Design the arm that joins a driven axle to a pedal spindle. Distances run along the axle from its outer end.
- Axle: a 12.7 mm square at its end, widening inward by 2° a side, with an M8 thread in the end. The screw's flange is Ø17.8.
- Pedal spindle: parallel to the axle, 102 mm away. Right-hand 1/2-20 thread, 11 mm long, with an Ø18 collar that seats 9 mm outboard.
- Room: the housing is 16 mm inboard. A shoe passes 19 mm outboard.
- Service: must come off with an M22 × 1 cycle crank puller.
- Load: 500 N on the pedal, 78 mm outboard of the spindle's seat, in any direction across it.
- Endless rotation both ways, indoors.
- 6,000 a year.

At 6,000 a year a forging die pays, and forged C45 gives a tough arm with little machining. The parting runs within 0.5 mm of the arm's mid-plane, with 5.5° to 7° of draft.

The hub is Ø30 and 26 mm long, and stands on a Ø38 foot as thick as the arm. Its broached square ends at a screw seat 2.5 mm beyond the axle's end, so the M8 screw can keep drawing the arm up the taper. The recess outside the seat is threaded M22 × 1, 7 mm deep, for the puller. The hub ends 11 mm outboard, 8 mm short of the shoe.

The eye is Ø24 and 11 mm thick, the full length of the spindle's thread. The arm keeps that width and thickness from the eye to the hub's foot. The offset push twists it with 500 × 83.5 = 41.8 N m. In an arm 8 mm thick and 17 mm wide at the eye, that would be about 150 MPa of shear. Normalised C45 yields near 175 MPa in shear, so such an arm would bear a single push. But each turn reverses the twist, and with its forged skin C45 lasts only to about 100 MPa of reversed shear: the thinner arm would be half as much again over that, and would crack in time. At 24 by 11 mm the shear is about 60 MPa.

The die needs radii where the arm changes shape. The arm runs into the eye without a corner, its sides meet the foot in 10 mm radii, and a 2 mm radius leads each face into the hub. The twist is the same along the whole arm, so beside the eye and beside the hub are the places to test, with a load that reverses.

The model, in FreeCAD:

```python
"""Right crank arm. z points outboard from the dies' parting, 4 mm beyond the axle's end.
The constants along the axle count from the machine's middle, 75 mm inboard of that end."""

import math
import FreeCAD as App
import Part
from FreeCAD import Vector

AXLE_END = 75
SQUARE = 12.7
SQUARE_TAPER = 2
SQUARE_FROM = 60
CRANK, CRANK_MID, CRANK_FACE, CRANK_HUB, CRANK_HUB_END, CRANK_EYE, CRANK_EYE_BACK = 102, 79, 84, 30, 86, 24, 73
CRANK_SEAT, EXTRACTOR, EXTRACTOR_PITCH, EXTRACTOR_DEPTH = 77.5, 22, 1, 7  # M22 x 1 for a cycle crank puller
PEDAL_THREAD = 12.7
CRANK_FOOT = 38  # the arm's round end, which leaves room for a radius about the hub


def slope(angle):
    return math.tan(math.radians(angle))


def half_section(corners):
    """Corners as (radius, z), to be revolved about Z; a third number rounds that corner, but not the last."""
    points = [Vector(c[0], 0, c[1]) for c in corners]
    edges, last = [], points[-1]
    for i, c in enumerate(corners):
        p = points[i]
        if len(c) < 3:
            edges.append(Part.LineSegment(last, p).toShape())
            last = p
            continue
        to_last = (points[i - 1] - p).normalize()
        to_next = (points[(i + 1) % len(points)] - p).normalize()
        inward = (to_last + to_next).normalize()
        half_angle = to_last.getAngle(to_next) / 2
        length = c[2] / math.tan(half_angle)
        start, end = p + to_last * length, p + to_next * length
        middle = p + inward * (c[2] / math.sin(half_angle) - c[2])
        edges.append(Part.LineSegment(last, start).toShape())
        edges.append(Part.Arc(start, middle, end).toShape())
        last = end
    return Part.Face(Part.Wire(edges))


def square_at(z):
    """Across the flats of the crank square."""
    return SQUARE + 2 * (AXLE_END - z) * slope(SQUARE_TAPER)


def crank_square(z_from, z_to):
    sections = []
    for z in (z_from, z_to):
        h = square_at(z) / 2
        sections.append(Part.makePolygon([Vector(x, y, z) for x, y in ((-h, -h), (h, -h), (h, h), (-h, h), (-h, -h))]))
    return Part.makeLoft(sections, True, True)


def arm_plan(inset, z):
    """The outline of the foot, the arm and the eye, drawn in by inset."""
    foot, eye, neck = CRANK_FOOT / 2 - inset, CRANK_EYE / 2 - inset, 10 + inset
    # the neck's radius touches both the foot and the arm's side
    reach, y = foot + neck, eye + neck
    x = math.sqrt(reach ** 2 - y ** 2)
    to_foot = Vector(-x / reach, -y / reach, 0)
    middle = Vector(x, y, z) + (to_foot + Vector(0, -1, 0)).normalize() * neck
    on_foot = Vector(foot * x / reach, foot * y / reach, z)

    def other(p):
        return Vector(p.x, -p.y, p.z)

    on_arm, on_eye = Vector(x, eye, z), Vector(CRANK, eye, z)
    return Part.Wire([
        Part.Arc(on_foot, Vector(-foot, 0, z), other(on_foot)).toShape(),
        Part.Arc(other(on_foot), other(middle), other(on_arm)).toShape(),
        Part.LineSegment(other(on_arm), other(on_eye)).toShape(),
        Part.Arc(other(on_eye), Vector(CRANK + eye, 0, z), on_eye).toShape(),
        Part.LineSegment(on_eye, on_arm).toShape(),
        Part.Arc(on_arm, middle, on_foot).toShape(),
    ])


def arm_half(thick):
    """The foot, the arm and the eye, from the dies' parting up."""
    half = Part.makeLoft([arm_plan(0, 0), arm_plan(thick * slope(7), thick)], True, True)
    top = [e for e in half.Edges if e.BoundBox.ZMin > thick - 0.01]
    return half.makeFillet(1.5, top)


def crank_forging():
    """z = 0 on the dies' parting; the arm lies along x and is as thick as the eye, against the reversing twist."""
    low, back, face, high = [z - CRANK_MID for z in (SQUARE_FROM, CRANK_EYE_BACK, CRANK_FACE, CRANK_HUB_END)]
    r, flat = CRANK_HUB / 2, CRANK_FOOT / 2 - 2.3  # flat: within the foot's rounded edge
    arm = arm_half(face).fuse(arm_half(-back).rotated(Vector(0, 0, 0), Vector(1, 0, 0), 180))
    hub = half_section([(0, low), (r + low * slope(5.5), low, 1.5), (r + back * slope(5.5), back, 2), (flat, back),
                        (flat, face), (r + 0.6, face, 2), (r - high * slope(7), high, 1.5), (0, high)])
    hub = hub.revolve(Vector(0, 0, 0), Vector(0, 0, 1), 360)
    return arm.fuse(hub).removeSplitter()


crank = crank_forging()
crank = crank.cut(Part.makeCylinder((EXTRACTOR - EXTRACTOR_PITCH) / 2, CRANK_HUB_END - CRANK_SEAT,
                                    Vector(0, 0, CRANK_SEAT - CRANK_MID)))
crank = crank.cut(Part.makeCylinder(EXTRACTOR / 2, EXTRACTOR_DEPTH,
                                    Vector(0, 0, CRANK_HUB_END - CRANK_MID - EXTRACTOR_DEPTH)))  # M22 x 1
crank = crank.cut(crank_square(SQUARE_FROM, CRANK_SEAT).translated(Vector(0, 0, -CRANK_MID)))
crank = crank.cut(Part.makeCylinder(PEDAL_THREAD / 2, CRANK_FACE - CRANK_EYE_BACK + 2,
                                    Vector(CRANK, 0, CRANK_EYE_BACK - CRANK_MID - 1)))

result = crank.removeSplitter()
Part.show(result)
```
